Electricians set the trip levels of a panelboard's larger breakers with a screwdriver. Each setting is a small potentiometer on a circuit board, well below the breaker's front. We need the piece that brings its rotation to the surface.

Heights are from the board's front face. The rotor is 4.9 mm in diameter and stands free from 1.8 mm upward. The cover's inner face is at 8.5 mm and its front at 18 mm; the hole through it is 6.3 mm at its narrowest. On five of the six breakers it opens in a panel sunk 0.8 mm into the front. The piece must not stand above the front, and must stay on its rotor once the cover and board are together. Neighbouring dials are as close as 13 mm.

It turns 210° through eight positions, with 0.02 N m. Eight marks in the cover round the hole, 30° apart, are there to read the setting by. The potentiometer has its own detents and stops. A panelboard has 22 of them, which makes 88,000 a year.

At 88,000 a year a one-piece injection moulding suits. The material is flame-retardant PBT with 30% glass, as the dial sits on electronics and is touched from outside.

A cup at the foot has a bore of about 4.8 mm, 4 mm deep, and is pressed on the 4.9 mm rotor. The grip passes on the turning torque, and the wall round it is about 1.2 mm.

Above the cup is an 8 mm collar. Its top is 0.2 mm below the cover, so the dial turns freely but cannot climb off the rotor, and the 6.3 mm hole is too small for it. At 13 mm pitch the collars stay 5 mm apart.

The stem tapers to 5.9 mm and ends at 17.5 mm, half a millimetre below the front and 0.3 mm proud of a sunk panel. Its slot is 1 mm wide and 4 mm long for a small screwdriver. It runs 8.7 mm deep, which also divides a thick stem that could otherwise sink as it cools. The mould parts under the collar.

One end of the slot runs out through the stem's rim as a pointer, 0.8 mm wide and 1 mm deep. The ends of a plain slot look alike, and the first and seventh positions are 180° apart, as are the second and eighth, so a low trip level could be taken for a high one.

Because of its collar, the dial goes on before the cover, when there are no marks to aim at. So the rotor is first turned back to its stop, at the first position, and a press tool keyed to the pointer sets the dial to the angle of the first mark. Once the cover is on, the pointer is checked against that mark.

The model, in CadQuery:

```python
"""Setting dial. Its cup is pressed on the rotor of a detented potentiometer; its collar, under the cover, keeps it there."""

from math import radians, tan
import cadquery as cq

DRAFT = 0.5
PLAY = 0.1
CEILING = 9.5
BOARD_TOP = 18
DIAL_D, DIAL_COLLAR, DIAL_CUP = 6, (6.3, 4), 7.2
POINTER = (0.8, 1)  # its width, less than the slot's, and its depth
ROTOR = (4.9, 1.8)  # of an ACP CA9 potentiometer: its diameter, and the height from which it stands free


def drafted(radius, height):
    """The radius of a moulded round post or well, at this height from its narrow end."""
    return radius + height * tan(radians(DRAFT))


(collar, radius), top = DIAL_COLLAR, BOARD_TOP - 0.5
bottom, floor, shoulder = ROTOR[1], collar - 0.5, BOARD_TOP - CEILING - 0.2
well, cup, shaft = (ROTOR[0] - PLAY) / 2, DIAL_CUP / 2, (DIAL_D - PLAY) / 2
cup_root, shaft_root = drafted(cup, collar - bottom), drafted(shaft, top - shoulder)

dial = (
    cq.Workplane("XZ")
    .polyline([
        (0, floor),
        (well, floor),
        (drafted(well, floor - bottom), bottom),
        (cup, bottom),
        (cup_root, collar),
        (drafted(radius, shoulder - collar), collar),
        (radius, shoulder),
        (shaft_root, shoulder),
        (shaft, top),
        (0, top),
    ])
    .close()
    .revolve(360, (0, 0, 0), (0, 1, 0))
)

# the floor of the well, then the roots of the cup and the shaft at the collar
dial = dial.edges("%CIRCLE").filter(lambda e: abs(e.radius() - well) < 0.001).fillet(1)
dial = (
    dial.edges("%CIRCLE")
    .filter(lambda e: min(abs(e.radius() - cup_root), abs(e.radius() - shaft_root)) < 0.001)
    .fillet(0.35)
)

slot = (
    cq.Workplane(cq.Plane(origin=(0, 0, top), xDir=(1, 0, 0), normal=(0, 0, -1)))
    .rect(1, DIAL_D - 2)
    .extrude(top - collar - 2.5, taper=DRAFT)
)

# from inside the slot out through the rim at one end, to show the setting
pointer = (
    cq.Workplane(cq.Plane(origin=(0, DIAL_D / 2, top), xDir=(1, 0, 0), normal=(0, 0, -1)))
    .rect(POINTER[0], DIAL_D - 2)
    .extrude(POINTER[1], taper=DRAFT)
)

result = dial.cut(slot).cut(pointer)
```
